Three spacers hold the two walls of a quadcopter's camera pod exactly 28 mm apart, and 3,000 are needed a year. At each end, on the spacer's axis, an M3 screw comes through a 2 mm wall and reaches 6 mm in. At the front and rear spacers the wall has a rounded corner of 3.2 mm radius about the same axis. Beside the middle spacer, a tilting camera's rear corner passes 3.2 mm from the axis. The spacers take the screws' clamping force, crash blows to the pod and now and then the pull of a strap round them, and they get wet.

A round spacer with a thread in each end is a turning job. I use 6061-T6 bar, which cuts easily, and anodise it against the wet.

The diameter is 6 mm: it stays within the wall's 3.2 mm corner and lets the camera pass by 0.2 mm. Each end is threaded 7.5 mm deep for a screw that reaches 6 mm, so the screw clamps the wall before it runs out of thread. The drill goes 9.5 mm deep to leave room for the tap, and about 7.5 mm of solid metal remains between the two holes.

The full diameter runs 6.5 mm in from each end, then tapers over 2 mm to a waist of 4.8 mm. That saves a little mass and keeps 1.15 mm of wall round the drilled hole.

The model, in FreeCAD:

```python
"""Standoff."""

import FreeCAD as App
import Part
from FreeCAD import Vector
from math import radians, tan

M3 = 3
M3_PITCH = 0.5
TAP_DRILL, DRILL_POINT = M3 - M3_PITCH, 118
LEAD_IN = 0.3
POD_W = 28  # standard FPV camera body, 28 x 28
STANDOFF_D, STANDOFF_WAIST = 6, 4.8
STANDOFF_END, STANDOFF_TAPER = 6.5, 2
STANDOFF_THREAD, STANDOFF_DRILL = 7.5, 9.5

end, rim, waist = POD_W / 2, STANDOFF_D / 2, STANDOFF_WAIST / 2
point = TAP_DRILL / 2 / tan(radians(DRILL_POINT / 2))
half = [(waist, end - STANDOFF_END - STANDOFF_TAPER), (rim, end - STANDOFF_END), (rim, end - LEAD_IN), (rim - LEAD_IN, end),
        (M3 / 2 + LEAD_IN, end), (M3 / 2, end - LEAD_IN), (M3 / 2, end - STANDOFF_THREAD), (TAP_DRILL / 2, end - STANDOFF_THREAD),
        (TAP_DRILL / 2, end - STANDOFF_DRILL), (0, end - STANDOFF_DRILL - point)]
profile = half + [(r, -z) for r, z in reversed(half)]
wire = Part.makePolygon([Vector(r, 0, z) for r, z in profile + profile[:1]])
standoff = Part.Face(wire).revolve(Vector(0, 0, 0), Vector(0, 0, 1), 360)

result = standoff
Part.show(result)
```
